- Housing for an emergency stop button on a tow tractor's front pillar, for people standing beside the machine.
- Datum: the pillar's middle line, and the top of a 2 mm base plate on its front face. The pillar is 50 wide, its corners rounded by 4.
- Base plate: 70 along the pillar; across it, from 16 outboard to 54 inboard. Two tongues on the middle line, 20 wide, carry it on to 57 above and below centre. M5 screws go through them, 48 above and below centre.
- On the plate lies a foam seal, 69 x 69 and 10 high, to be squeezed 1.5 on every side. The lead comes up through it.
- Button: faces outboard, panel hole 22.3, collar 60 across. Its contacts reach 51 behind the panel.
- Load: a hard slap, 200 N on the button.
- Rain and washing.
- 200 a year, left and right.

A box open toward the pillar lets the fitter put in button, nut and contacts before it goes on. It is folded from 2 mm S235, laser-cut, with its corners welded shut against rain.

Outside it is 70 × 70, so its 66 mm inside squeezes the 69 mm foam by 1.5 on each side. The same 66 mm hold the 51 mm of contacts and leave room for the lead.

The panel stands 16 outboard of the middle line, flush with the base plate. At 80 high, with the button at 40, the 60 mm collar has 10 mm to spare above and below.

Two ears, 20 wide, fold out of the side walls and take the M5 screws. A 200 N slap, 42 above the pillar, tips the box over the edge of the pillar's flat face, 25 - 4 = 21 from the middle: 200 × 42 / 21 = 400 N, shared by two screws. The box is symmetrical and serves both pillars.

The model, in CadQuery:

```python
"""Front pod."""

import cadquery as cq

SIDES = (1, -1)
CLEAR = {3: 3.4, 4: 4.5, 5: 5.5, 6: 6.6, 8: 9, 10: 11, 12: 13.5, 16: 17.5}  # clearance holes

SHEET_T, POD_L, POD_W, POD_EAR, POD_PITCH = 2, 70, 70, 20, 48
FRONT_POD = (80, 16)
PANEL_HOLE = 22.3

UPRIGHT = (True, True, False)  # boxes stand on z = 0


def pod(h, face):
    """A folded box on two ears; the button's wall faces +x. Its corners are welded shut; the beads are left off"""
    t, half, back, bend = SHEET_T, POD_W / 2, face - POD_L, 2 * SHEET_T
    middle = cq.Workplane("XY", origin=((face + back) / 2, 0, 0))

    # top and side walls
    length = POD_L - 2 * bend
    inside = middle.box(length, POD_W - 2 * t, h - t, centered=UPRIGHT).edges("|X and >Z").fillet(t)
    box = middle.box(length, POD_W, h, centered=UPRIGHT).edges("|X and >Z").fillet(2 * t).cut(inside)
    for s in SIDES:
        wall = middle.box(POD_L - 2 * (t + 0.4), t, h - bend - 1, centered=UPRIGHT)
        box = box.union(wall.translate((0, s * (half - t / 2), 0)))

    # ears, folded outwards from the side walls
    box = box.cut(cq.Workplane("XY").box(POD_EAR + 2 * t, POD_W, bend + 2, centered=UPRIGHT))
    ear = (
        cq.Workplane("YZ", origin=(-POD_EAR / 2, 0, 0))
        .moveTo(POD_PITCH + 9, 0)
        .lineTo(POD_PITCH + 9, t)
        .lineTo(half + t, t)
        .tangentArcPoint((half, 2 * t), relative=False)
        .lineTo(half, bend + 2)
        .lineTo(half - t, bend + 2)
        .lineTo(half - t, 2 * t)
        .tangentArcPoint((half + t, 0), relative=False)
        .close()
        .extrude(POD_EAR)
    )
    box = box.union(ear).union(ear.mirror("XZ"))

    # top, front and back walls
    width = POD_W - 2 * bend
    inside = middle.box(POD_L - 2 * t, width, h - t, centered=UPRIGHT).edges("|Y and >Z").fillet(t)
    box = box.union(
        middle.box(POD_L, width, h, centered=UPRIGHT).edges("|Y and >Z").fillet(2 * t).cut(inside)
    )
    for x in (back, face - t):
        wall = cq.Workplane("XY").box(t, POD_W - 1, h - bend - 1, centered=UPRIGHT)
        box = box.union(wall.translate((x + t / 2, 0, 0)))

    # screw holes and the button's hole
    screws = (
        cq.Workplane("XY")
        .pushPoints([(0, s * POD_PITCH) for s in SIDES])
        .circle(CLEAR[5] / 2)
        .extrude(t)
    )
    button = cq.Workplane("YZ", origin=(face, 0, h / 2)).circle(PANEL_HOLE / 2).extrude(-t)
    return box.cut(screws).cut(button)


result = pod(*FRONT_POD)
```
